An air cylinder's piston must not touch its anodised aluminium barrel, so a replaceable ring between them takes the side load.

- Barrel bore: 50 mm H8, greased, honed to Ra 0.4.
- Piston groove: floor 47 mm h7, 4.15 mm wide, closed on both sides by rims 49.2 mm across. The ring has to get over one of them.
- Side load: up to 470 N at full stroke.
- Play in the bore must be small, around 0.05 mm on the diameter, or the rod will tilt and jam in its bush.
- Sliding at up to 500 mm/s, -20 to 80 °C.
- We need 20,000 a year.

The wall decides the play, so I turn the ring from acetal tube, inside and out in one clamping, and then part it off and slit it. Acetal slides well on greased, anodised aluminium.

With 47 mm inside and 49.95 mm outside, the wall is 1.475 mm and the nominal play 0.05 mm. The ring is 4 mm wide, which leaves 0.15 mm in the groove. Chamfers of 0.3 mm on the outer edges help it into the bore and leave 3.4 mm bearing: 470/(50 × 3.4) = 2.8 MPa.

A 2 mm slit lets it spring over the 49.2 mm rim. The slit also takes up heat. From 20 to 80 °C the ring grows about 150 × 60 × 0.00011 = 1.0 mm round its circumference, so the ends stay apart and it cannot bind in the barrel.

The model, in CadQuery:

```python
"""Guide band."""

import cadquery as cq

BORE = 50  # H8, honed
EDGE = 0.3
BAND_ID = 47
BAND_W = 4
BAND_OD = BORE - 0.05  # bears on the bore before the rod can cock in its bush
BAND_GAP = 2

band = (
    cq.Workplane("XY")
    .circle(BAND_OD / 2)
    .extrude(BAND_W)
    .edges("%CIRCLE")
    .chamfer(EDGE)
    .faces(">Z")
    .workplane()
    .hole(BAND_ID)
)

# Slit, so that it springs over the piston's rim
slit = (
    cq.Workplane("XY")
    .box(BAND_OD, BAND_GAP, BAND_W, centered=(False, True, False))
    .translate((-BAND_OD, 0, 0))
)

result = band.cut(slit)
```
